The rotor core of a servo motor is built from sheets in two packs, each 26.6 long, on one shaft. The shaft's seat is 22.03, with a single groove 3.1 wide and 1.4 deep along it. Ten arc magnets go round each pack. Each spans 32.5 degrees, has an inner radius of 16.73 and is 1.35 thick at its edges. They are bonded with 0.03 of glue and must find their places without a jig. To calm cogging, one pack's magnets must stand 3 degrees round from the other's, while both packs share the groove. The core passes up to 7.16 N m to the shaft at speeds up to 5000 rpm. Inertia matters. 50,000 motors a year take 7.6 million sheets, and I would like to pay for one die only.

One die can serve both packs if the sheet is not symmetrical. A tab in the bore, 3 wide and 1.1 high, runs in the shaft's groove. The ten outer ribs are turned 1.5 degrees from the place where they would mirror about the tab. Turn a pack over and its ribs stand 1.5 degrees off the other way, which makes the 3.

The magnets leave 3.5 degrees between them, 1.02 mm at the core. Ribs 0.8 wide and 0.6 high fill that with 0.1 to spare each side and stay below the magnets' edges.

The sheet is 0.35 mm M270-35A, phosphated, 76 to a pack. The core is 33.4 across, which leaves the magnets their 0.03 of glue. Its 22 bore is 0.03 tight on the shaft. At full torque each sheet passes on only about 4 N, which the press fit carries with the tab behind it.

The part in FreeCAD (millimetres):

```python
"""Rotor lamination. Its ribs stand half the stagger off its tab: a pack turned over gives the second row."""

import FreeCAD as App
import Part
from FreeCAD import Vector

SHEET = 0.35
POLES, STAGGER = 10, 3
CORE_D, CORE_BORE_D, RIB_W, RIB_H, TAB_W, TAB_H = 33.4, 22, 0.8, 0.6, 3, 1.1


def rotor_outline():
    core = Part.makeCylinder(CORE_D / 2, SHEET)
    rib = Part.makeBox(2 * RIB_H, RIB_W, SHEET, Vector(CORE_D / 2 - RIB_H, -RIB_W / 2, 0))
    ribs = [rib.rotated(Vector(0, 0, 0), Vector(0, 0, 1), i * 360 / POLES) for i in range(POLES)]
    outline = core.multiFuse(ribs).removeSplitter()
    return outline.rotated(Vector(0, 0, 0), Vector(0, 0, 1), 180 / POLES + STAGGER / 2)


def rotor_bore():
    bore = Part.makeCylinder(CORE_BORE_D / 2, SHEET)
    tab = Part.makeBox(2 * TAB_H, TAB_W, SHEET, Vector(CORE_BORE_D / 2 - TAB_H, -TAB_W / 2, 0))
    return bore.cut(tab)


lamination = rotor_outline().cut(rotor_bore()).removeSplitter()

result = lamination
Part.show(result)
```
